In a drive unit's box, this plate ties two side walls together and holds the front bush of the pivot on which the box rocks. Take the pivot's axis as datum. The walls' inner faces are 58 mm to each side and bolt on with M6 at heights -30 and 39; the top plate lies at 62 mm and the bottom plate at -40 mm, and this plate alone locates the latter. The flanged bush, 20 mm outside, carries up to 3.1 kN. The plate's near face is 15 mm from the swivel column's axis, and gear motors stand 36.5 mm from it. The column is 35 mm thick down to height 18, and below that it is flattened to pass the plate. A 48 mm sleeve round it comes down to height 19. At the end of a slow swivel, a rib on it strikes flat at 15 mm from the axis, between 23 and 30 mm to the side, and wants a 5 mm soft pad there. Indoors; 300 a year.

The bush must sit square to both walls and at the right height, so the plate is milled and bored from 6061-T6 in one piece, 116 x 102 x 12 mm, and black anodised. The 12 mm gives room for M6 threads and 5 mm dowels in its edges and leaves 9.5 mm to the motors.

The sleeve and the column's thick part need room above the bush. A notch 46 mm wide opens from the top down to height 16, 3 mm below the sleeve's lowest point and 2 mm below the column's thick part.

A rebate 5 mm deep runs along both sides of the notch, out to 35 mm. It takes a glued pad 12 mm wide on each side, flush with the face, so the rib lands on the pad and 7 mm of aluminium stands behind it.

Each side edge has two M6 threads and a dowel hole. The top edge has two M5 threads, and the lower edge two M5 threads with two dowel holes that place the bottom plate.

The model, in CadQuery:

```python
"""Front cross plate."""

from math import radians, tan
import cadquery as cq

PITCH = {3: 0.5, 4: 0.7, 5: 0.8, 6: 1, 8: 1.25}
THREAD_DEEP = {3: 7, 4: 10, 5: 13, 6: 14, 8: 16}
DOWEL_D = 5
DOWEL_DEEP = 9
DRILL_POINT, LEAD_IN = 140, 0.5
SLIP, PRESS = 0.04, 0.02  # on the diameter
WHEEL_D = 150
AXLE_Z = WHEEL_D / 2
PLATE_T, BOTTOM_Z, TOP_Z = 10, 25, 147
WALL_LOW, WALL_HIGH = BOTTOM_Z + PLATE_T - AXLE_Z, TOP_Z - PLATE_T - AXLE_Z  # from the axle
ARM_Y = 58
INSIDE_R, CORNER_R = 5.5, 1
CROSS_T = 12
CROSS_SCREW_Z, CROSS_DOWEL_Z = (-30, 39), 25  # from the axle
FRONT_GAP, REAR_GAP, GAP_FLOOR = 23, 35, 16  # room for the sleeve, whose rib stops on the front plate
BUFFER_T = 5
CROSS_SCREW_Y = 43
CROSS_LOW_SCREW_Y, BOTTOM_DOWEL_Y = 28, 14  # the front cross plate alone locates the bottom plate
PIVOT_BUSH_D = 20

X, Y = cq.Vector(1, 0, 0), cq.Vector(0, 1, 0)
FRONT_EDGE_HOLES = [hole for s in (1, -1) for hole in (
    ((s * CROSS_SCREW_Y, WALL_HIGH), -Y, "thread", 5),
    ((s * CROSS_LOW_SCREW_Y, WALL_LOW), Y, "thread", 5),
    *(((s * ARM_Y, z), X * -s, "thread", 6) for z in CROSS_SCREW_Z),
    ((s * ARM_Y, CROSS_DOWEL_Z), X * -s, "dowel", DOWEL_D - PRESS),
    ((s * BOTTOM_DOWEL_Y, WALL_LOW), Y, "dowel", DOWEL_D + SLIP))]


def finished_deep(kind, d):
    """How deep the tap or reamer goes in a blind hole."""
    return THREAD_DEEP[d] if kind == "thread" else DOWEL_DEEP


def drill_deep(kind, d):
    """How deep the drill's full diameter goes before them."""
    return finished_deep(kind, d) + (1 if kind == "dowel" else 3 * PITCH[d])


def drill_size(kind, d):
    return round(d - 0.2 if kind == "dowel" else d - PITCH[d], 1)


def blind_hole(mouth, way, kind, d):
    """A drilled and finished hole into the plate's edge, halfway through its thickness."""
    core, full, deep = drill_size(kind, d), finished_deep(kind, d), drill_deep(kind, d)
    tip = deep + core / 2 / tan(radians(DRILL_POINT / 2))
    return (
        cq.Workplane(cq.Plane(origin=(*mouth, CROSS_T / 2), xDir=way, normal=(0, 0, 1)))
        .polyline([(0, 0), (0, d / 2), (full, d / 2), (full, core / 2), (deep, core / 2), (tip, 0)])
        .close()
        .revolve(360, (0, 0), (1, 0))
    )


# Its origin is on the rocking pivot, which is level with the wheels' axle, in the face away from the column;
# y points up and z toward the column.
wall = (
    cq.Workplane("XY")
    .polyline([
        (ARM_Y, WALL_LOW), (ARM_Y, WALL_HIGH), (FRONT_GAP, WALL_HIGH), (FRONT_GAP, GAP_FLOOR),
        (-FRONT_GAP, GAP_FLOOR), (-FRONT_GAP, WALL_HIGH), (-ARM_Y, WALL_HIGH), (-ARM_Y, WALL_LOW),
    ])
    .close()
    .extrude(CROSS_T)
    .faces(">Z").workplane(origin=(0, 0, 0)).hole(PIVOT_BUSH_D)
    .faces(">Z").edges("%CIRCLE").chamfer(LEAD_IN)
    .edges("|Z and (<Y or >Y)").fillet(CORNER_R)
    .edges("|Z")
    .edges(cq.selectors.BoxSelector((-FRONT_GAP - 1, GAP_FLOOR - 1, -1), (FRONT_GAP + 1, GAP_FLOOR + 1, CROSS_T + 1)))
    .fillet(INSIDE_R)
)

for hole in FRONT_EDGE_HOLES:
    wall = wall.cut(blind_hole(*hole))

rebate_high = WALL_HIGH + 12
buffer_rebate = (
    cq.Workplane("XY", origin=(0, (GAP_FLOOR + rebate_high) / 2, CROSS_T - BUFFER_T))
    .rect(2 * REAR_GAP, rebate_high - GAP_FLOOR)
    .extrude(BUFFER_T)
    .edges("|Z").fillet(INSIDE_R)
)

result = wall.cut(buffer_rebate)
```
